On a vehicle wheelchair lift, each platform post hangs from two arms. The upper arm's pin lies well behind the post, and this part joins the two.

Coordinates are from the lower arm's pin, x outward, z up the post, in mm.

- The upright is a channel 72 wide in 4 mm sheet, open to the rear, from x = −28 to 47. It ends in a mitre, from z = 70 at the front to z = 50 at the rear, and is welded to this part.
- Upper arm pin: 20 diameter, at (−96, 207). The arm is 60 wide, and its end sweeps a radius of 35.
- A 1.5 shield lies on each side of the arm, held by a flush 5 mm rivet at (−33, 148).
- A rope sheave turns on a 10 mm axle at (−22, 122).
- Load: up to 20 kN at the pin, and 1.1 kN·m of bending at the mitre.
- Outdoors, with salt; 4,000 a year.

The head continues the upright's own section, a 72 mm channel in 4 mm S355, leaning back 33° so that it reaches the pin. Equal sections meet edge to edge in the mitre, and the weld can follow the whole profile. It is laser cut, folded and powder coated.

Inside it is 64 mm wide, which takes the 60 mm arm and a shield on each side. The web's inner face passes 42 mm from the pin, 7 mm clear of the arm's sweeping end.

The two flanges bear 20,000 / (2 × 20 × 4) = 125 MPa at the pin. The head is 218 mm long, which leaves about 30 mm of metal beyond the pin's centre. At the mitre the 75 mm deep section bends to about 105 MPa.

The pin holes are reamed after welding, since they must line up with those in the upright. The shield's rivet holes are countersunk on the outside, so the rivets end flush. They are cut at 5.3 mm, which leaves 5.16 mm under a powder coat of 0.07 mm. Cut at 5.0 mm they would end at 4.86 mm, too tight for a 5 mm rivet.

CAD program (FreeCAD, mm):

```python
"""Post head."""

import math

import FreeCAD as App
import Part
from FreeCAD import Vector

UPPER_PIN, LOWER_PIN = (0, 415), (100, 210)
LEAN = 1.2  # of the posts; the platform stands square to them
PIN_D = 20
POST_W = 72
POST_T = 4
POST_FRONT = 47
POST_REAR = -28
KINK, KINK_Z, HEAD_L, ROOT_GAP = 33, 70, 218, 0.2
RIVET_HOLE, RIVET_SINK = 5.3, 9  # the hole still passes a 5 mm rivet under the powder coat
SHIELD_RIVETS = ((-33, 148), (24, -152), (24, -467))
AXLE_D = 10
ADJUSTER, SHEAVE_X, SHEAVE_R = (-40, -4.5), -77, 18  # along the post head, and in from its web


def turned(x, z, angle):
    """A point of the side view, turned about the origin."""
    a = math.radians(angle)
    return x * math.cos(a) - z * math.sin(a), x * math.sin(a) + z * math.cos(a)


def top_sides(shape):
    """The two top edges that run along x."""
    top = shape.BoundBox.ZMax
    return [
        e
        for e in shape.Edges
        if e.CenterOfMass.z > top - 0.01 and abs(e.CenterOfMass.y) > 1
    ]


TOP_PIN = turned(UPPER_PIN[0] - LOWER_PIN[0], UPPER_PIN[1] - LOWER_PIN[1], -LEAN)
KINK_AT = (POST_FRONT - 2 * POST_T, KINK_Z)
sheave_dx, sheave_dz = turned(SHEAVE_X, ADJUSTER[1] - SHEAVE_R, KINK - 90)
SHEAVE = (KINK_AT[0] + sheave_dx, KINK_AT[1] + sheave_dz)

FLANGE = POST_FRONT - POST_REAR - 2 * POST_T
MITRE = FLANGE * math.tan(math.radians(KINK / 2))

# The folded U lies along x, with the outer face of its web at z = 2 * POST_T
inside = Part.makeBox(
    3 * HEAD_L,
    POST_W - 2 * POST_T,
    2 * FLANGE,
    Vector(-1.5 * HEAD_L, POST_T - POST_W / 2, POST_T - 2 * FLANGE),
)
inside = inside.makeFillet(POST_T, top_sides(inside))

outline = [
    (-ROOT_GAP, 0),
    (-ROOT_GAP, 2 * POST_T),
    (-HEAD_L, 2 * POST_T),
    (-HEAD_L, -FLANGE),
    (-ROOT_GAP - MITRE, -FLANGE),
]
points = [Vector(x, -POST_W / 2, z) for x, z in outline]
head = Part.Face(Part.makePolygon(points + points[:1])).extrude(Vector(0, POST_W, 0))
corner = [
    e
    for e in head.Edges
    if e.CenterOfMass.x < -HEAD_L + 0.01 and e.CenterOfMass.z < -FLANGE + 0.01
]
head = head.makeFillet(14, corner)
head = head.makeFillet(2 * POST_T, top_sides(head))
head = head.cut(inside)
head = head.rotated(Vector(0, 0, 0), Vector(0, 1, 0), 90 - KINK)
head = head.translated(Vector(KINK_AT[0], 0, KINK_AT[1]))

# Holes through both flanges, with 90 degree mouths for the rivets on the outside
result = head
for (x, z), diameter in (
    (TOP_PIN, PIN_D),
    (SHEAVE, AXLE_D),
    (SHIELD_RIVETS[0], RIVET_HOLE),
):
    result = result.cut(
        Part.makeCylinder(diameter / 2, POST_W, Vector(x, -POST_W / 2, z), Vector(0, 1, 0))
    )

x, z = SHIELD_RIVETS[0]
for side in (-1, 1):
    result = result.cut(
        Part.makeCone(
            RIVET_SINK / 2,
            0,
            RIVET_SINK / 2,
            Vector(x, side * POST_W / 2, z),
            Vector(0, -side, 0),
        )
    )

Part.show(result)
```
